Design the hand grip of a canner's clamping nut. It is turned by bare or wet fingers, up to 3 N m, next to a lid at 121 °C. Heights are from the lid's ear, radii from the bolt's axis.

- Surrounds a knurled brass core: 12 mm across up to 25 mm high, with a 13.5 mm collar between 2 and 4 mm.
- A washer, 21.5 mm across, lies under the core with its top at 2 mm. It stands still while the grip turns.
- Room: radius 13 mm up to a height of 6 mm, and 28 mm above that, where the lid's dome curves away.
- The core carries the whole clamping load.
- Needed: 120,000 a year.

The grip must insulate and keep its shape at 121 °C, so it is phenolic, compression moulded round the core. The metal carries the thread and the load, and the plastic only the torque.

Two wings span 48.5 mm. Fingers pressing 20 mm from the axis need 3,000 / 40 = 75 N a side for full torque. The wings thin in steps from 13.5 mm near the hub to 8.7 at the tips, and their tops follow an arch.

The wings start 9.5 mm up, over the curve of the dome. The mould parts there, with 1 degree of draft each way. Below, a round hub of 22 mm leaves about 4 mm of plastic round the collar and ends 0.5 mm above the washer, so it doesn't rub. A pocket 13 mm deep under each wing removes the thick core of plastic and leaves walls of about 4 mm at its middle.

The part in CadQuery (millimetres):

```python
"""Wing nut."""

import cadquery as cq

MOULD_DRAFT = 1
WASHER_T = 2
HUB_Z = 2.5
HUB_D = 22
WING_Z = 9.5
NUT_H = 31.5
WING_ARCH = 75
COLLAR_D, COLLAR_T, INSERT_EDGE = 13.5, 2, 0.3
WING_STEPS = [(30, 13.5, 0), (35, 12.3, 0.4), (39.5, 11.1, 0.8), (44, 9.9, 1.1), (48.5, 8.7, 1.4)]  # span, thickness, drop
HUB_STEPS = [(21, 22), (16.5, 27.5)]  # diameter, height
INSERT_D = 12
INSERT_H = 25
CORE_AT, CORE_L, CORE_W, CORE_DEPTH = 16.5, 8, 4.5, 13  # a pocket under each wing


def insert_body():
    """The insert above the washer, without its hole."""
    base = cq.Workplane("XY", origin=(0, 0, WASHER_T))
    collar = base.circle(COLLAR_D / 2).extrude(COLLAR_T)
    barrel = base.circle(INSERT_D / 2).extrude(INSERT_H - WASHER_T, combine=False)
    return collar.union(barrel).edges("<Z or >Z").chamfer(INSERT_EDGE)


def wing_step(span, thick, drop):
    block = (
        cq.Workplane("XY", origin=(0, 0, WING_Z))
        .sketch()
        .rect(thick, span)
        .vertices()
        .fillet(0.9)
        .finalize()
        .extrude(NUT_H - WING_Z, taper=MOULD_DRAFT)
    )
    arch = (
        cq.Workplane("YZ", origin=(0, 0, NUT_H - drop - WING_ARCH))
        .circle(WING_ARCH)
        .extrude(HUB_D / 2, both=True)
    )
    return block.intersect(arch)


nut = wing_step(*WING_STEPS[0])
for step in WING_STEPS[1:]:
    nut = nut.union(wing_step(*step))

for d, top in [*HUB_STEPS, (HUB_D, HUB_Z)]:
    nut = nut.union(
        cq.Workplane("XY", origin=(0, 0, WING_Z))
        .circle(d / 2)
        .extrude(top - WING_Z, taper=MOULD_DRAFT)
    )

cores = (
    cq.Workplane("XY", origin=(0, 0, WING_Z))
    .pushPoints([(0, -CORE_AT), (0, CORE_AT)])
    .slot2D(CORE_L, CORE_W, 90)
    .extrude(CORE_DEPTH, taper=2 * MOULD_DRAFT)
)

result = nut.cut(cores).cut(insert_body())
```
